Each pole of a 125 A plug-in contact has two copper leaves riveted back to back with this part between them. It also hangs the set in its insulating chamber.

- Leaf roots: 38 long, 14 high, 4 apart, joined by 3 mm rivets 24 apart at mid-height.
- Chamber: 41.4 long. At each end a seat 4.5 wide and 1.6 long lies 0.2 below the rivets' centre line; 5 is free past the chamber.
- Plugging pushes the set down on its seats; unplugging pulls it up against a cover just above the roots. Over the leaves the cover has a slot 12 wide and 40 long, which the roots could pass.
- The leaves carry the current, but it may pass between them here if one grips better.
- Up to about 100 °C.
- 16,000 a year.

Because current may cross from leaf to leaf, the spacer is copper, silver plated so that the riveted joints stay good when warm. A flat blank does the whole job, and 16,000 a year pays for a pierce-and-blank tool.

It is 4 thick and 14 high, like the roots. The lower half is 40 long and drops into the chamber with 0.7 free at each end. The upper half is 48 long, so a 4 mm ear at each end rests over the seat and takes the plugging force. The ears' tops reach 4 past each end of the cover's slot and hold the set when it is unplugged.

The two 3.2 holes clear the 3 mm rivets and are 0.8 of the thickness, which a punch can still pierce. Corners are rounded 1.4, but the two inner corners under the ears only 0.5. The seat's edge is just 0.7 away, so at 1.4 the ears would land on these rounds, 0.19 above the seats, and push the edges outward instead of lying flat. The blank is symmetrical, so it can go in either way round.

The model, in build123d:

```python
"""Line spacer."""

from build123d import *

LINE_Y = 90
JAW_Y = 12
BAR_T = 4
ROOT = 14
CONTACT_HOLE = 3.2
EAR_ROUND = 0.5  # inner corners under the ears; the seats' edges are 0.7 away
CELLS = [(58, 67.7), (69.3, 110.7), (112.3, 124.7), (126.3, 164)]
CUT = Mode.SUBTRACT


def mirrored(half):
    return half + [(-x, z) for x, z in reversed(half)]


def flat_bar(outline, t, holes=()):
    with BuildPart() as bar:
        with BuildSketch(Plane.YZ) as blank:
            Polygon(*outline, align=None)
            fillet(blank.vertices().group_by(Axis.Y)[1].sort_by(Axis.X)[1:3], EAR_ROUND)
            ends = blank.vertices().group_by(Axis.X)
            fillet([*ends[0], *ends[-1], *blank.vertices().group_by(Axis.Y)[0]], 1.4)  # outer corners
            for y, z, d in holes:
                with Locations((y, z)):
                    Circle(d / 2, mode=CUT)
        extrude(amount=t / 2, both=True)
    return bar.part


ear = CELLS[1][1] - LINE_Y - 0.7

result = flat_bar(mirrored([(ear, -ROOT / 2), (ear, 0), (ear + 4, 0), (ear + 4, ROOT / 2)]), BAR_T,
                [(y, 0, CONTACT_HOLE) for y in (-JAW_Y, JAW_Y)])
```
